Each end of a driverless cart carrier has a safety laser scanner that hangs upside down through an opening in a steel shelf. It needs a mount that holds it steady and lets the fitter level its beam sideways. 300 a year.

Datum: the shelf's top is z = 0 and the scanner's flat back is y = 0, with +y away from the scanner. The scanner weighs 1.2 kg, and its middle is 52 mm in front of its back. It has four M5 threads, 9 deep, at x = ±36, z = 34 and 66. Two cable plugs, 15.5 mm across, leave its back at x = ±18, z = 94. The shelf begins at y = 1; it has two 6.2 mm holes at x = ±20, y = 22. A circuit board stands from y = 37 on.

The vehicle crosses 10 mm sills. Keep the scanner removable from above.

Scanner back and shelf are at right angles, so I fold an angle from 3.04 mm stainless, 96 mm wide. The scanner's weight puts 1.2 x 9.81 x 0.052 = 0.6 N m on it, about 4 MPa at rest. Even a jolt of ten times its weight at a sill makes that only 40 MPa, and the steel yields at about 205. At rest the 34 mm of leg below the screws lean by 612 x 34 / (193,000 x 225) = 0.0005 rad, or 0.03 degrees. Such a jolt tips the beam by 0.3 degrees for a moment, and it springs back.

The upright leg ends at z = 78. That is 12 mm above the upper screws and 8 mm under the plugs. The foot runs back to y = 31.5, short of the circuit board, with two 5.5 mm holes for M5 screws into nuts under the shelf.

The four scanner holes are 6.2 mm for M5 screws. The screws sit 39.4 mm from the middle of their pattern, so with 0.6 mm of play the scanner can be rolled by 0.87 degrees each way before they are tightened. No slots or shims are needed.

Scanner and bracket are first screwed together hand-tight and set down from above as one: the scanner hangs through the opening, and the foot lands on the shelf. The four scanner screws are tightened when the beam is level. To take the scanner out, unplug it, undo these four from behind and lift it; level it again when it goes back. The bracket stays, as its nuts under the shelf must be held from below.

The model, in build123d:

```python
"""Scanner bracket, drawn where it stands in the vehicle's nose: the shelf's top is z = 118 here, and the scanner's back y = -111.5."""

from build123d import *

SHEET = 3.04
SHEET_R = 4
SHELF_Z = 118
SCANNER_D = 105
SCANNER_Y = -164
SCANNER_BACK = SCANNER_Y + SCANNER_D / 2
SCANNER_HOLES = [(x, z) for x in (-36, 36) for z in (152, 184)]
SCANNER_FEET = [(-20, SCANNER_BACK + 22), (20, SCANNER_BACK + 22)]
UP = (Align.CENTER, Align.CENTER, Align.MIN)
DOWN = (Align.CENTER, Align.CENTER, Align.MAX)


def level(z):
    return Plane.XY.offset(z)


def holes(plane, points, d, depth):
    """Holes that start on a plane; a positive depth goes against its normal."""
    with Locations(plane), Locations(*points):
        Cylinder(d / 2, abs(depth), align=DOWN if depth > 0 else UP, mode=Mode.SUBTRACT)


def folded(plane, middle, t, r):
    """The section of a bent sheet, from the corners of its middle line."""
    with BuildSketch(plane) as section:
        with BuildLine():
            FilletPolyline(*middle, radius=r + t / 2)
        trace(line_width=t)
    return section.sketch


y, z = SCANNER_BACK + SHEET / 2, SHELF_Z + SHEET / 2
with BuildPart() as bracket:
    extrude(folded(Plane.YZ, [(y, 196), (y, z), (y + 30, z)], SHEET, SHEET_R), 48, both=True)
    holes(Plane.XZ.offset(-SCANNER_BACK), SCANNER_HOLES, 6.2, SHEET)  # with play, to level the scan
    holes(level(SHELF_Z), SCANNER_FEET, 5.5, -SHEET)

result = bracket.part
```
